At the foot of a jack's ram, this part turns 88 MPa of oil pressure into 216 kN of lift. It slides in a 56 mm bore. From its underside upward: the ram's end face, 50 mm across with 0.5 mm chamfers, rests at 20 mm, and the ram has a 37 mm bore there, 14 mm deep. An endless nylon cup, 6.3 mm high with a 48.6 mm bore, a back 1.5 mm thick and its lip downward, seals against the cylinder; a 45 x 4 mm O-ring inside it, where it is 53.2 mm wide, must spread it and keep it on. The space above the piston opens to the oil reservoir, and no oil may pass from there into the hollow ram; a 33 x 2 mm O-ring is available. When lowered, the part rests on a floor with a valve pocket that comes within 24.4 mm of the axis and must stay open. 60,000 a year.

The piston is squeezed between oil and ram and slides in a steel bore, so it is ductile iron, turned from bar. The ram's chamfered end presses on it with about 287 MPa, which asks for a strong, pearlitic grade.

A land of 55.9 mm backs the cup. Only 0.05 mm a side remains for the nylon to creep into. Below it, the 48.5 mm heel centres the cup and clears the valve pocket. A groove in the heel, 46.6 mm across and 5.6 mm wide, holds the larger O-ring, and the 1.5 mm lip under it stops ring and cup from dropping off.

The spigot is 12 mm long and 0.04 mm over the ram's bore, so it is ground and pressed in. Its 33.7 mm groove squeezes the 2 mm cord by 17%, which closes the way into the ram.

The model, in OpenSCAD:

```openscad
// Piston.

$fn = 96;

BREAK = 0.5;  // chamfer of turned edges
BORE = 56;
RAM_SEAT_D = 37;
PISTON_D = 55.9;
PISTON_H = 20;
HEEL_D = 48.5;
HEEL_H = 1.5;
SPIGOT_L = 12;
TIGHT = 0.04;
PISTON_GROOVE_D = 46.6;
PISTON_GROOVE_W = 5.6;
CUP_H = 6.3;
CUP_T = 1.5;
SPIGOT_GROOVE_D = 33.7;
SPIGOT_GROOVE_W = 2.7;
SPIGOT_GROOVE_Z = 22;
CUP_Z = HEEL_H + PISTON_GROOVE_W + CUP_T - CUP_H;

eps = 0.01;

// A plain ring that stands on z = 0: the room of a groove.
module ring(outer, inner, height) {
    difference() {
        cylinder(d = outer, h = height);
        translate([0, 0, -eps])
            cylinder(d = inner, h = height + 2 * eps);
    }
}

module piston() {
    heel_r = HEEL_D / 2;
    piston_r = PISTON_D / 2;
    spigot_r = (RAM_SEAT_D + TIGHT) / 2;
    top = PISTON_H + SPIGOT_L;

    difference() {
        rotate_extrude()
            polygon([
                [0, 0],
                [heel_r - BREAK, 0],
                [heel_r, BREAK],
                [heel_r, CUP_Z + CUP_H],
                [piston_r, CUP_Z + CUP_H],
                [piston_r, PISTON_H - BREAK],
                [piston_r - BREAK, PISTON_H],
                [spigot_r, PISTON_H],
                [spigot_r, top - BREAK],
                [spigot_r - BREAK, top],
                [0, top]
            ]);
        translate([0, 0, HEEL_H])
            ring(BORE, PISTON_GROOVE_D, PISTON_GROOVE_W);
        translate([0, 0, SPIGOT_GROOVE_Z])
            ring(BORE, SPIGOT_GROOVE_D, SPIGOT_GROOVE_W);
    }
}

piston();
```
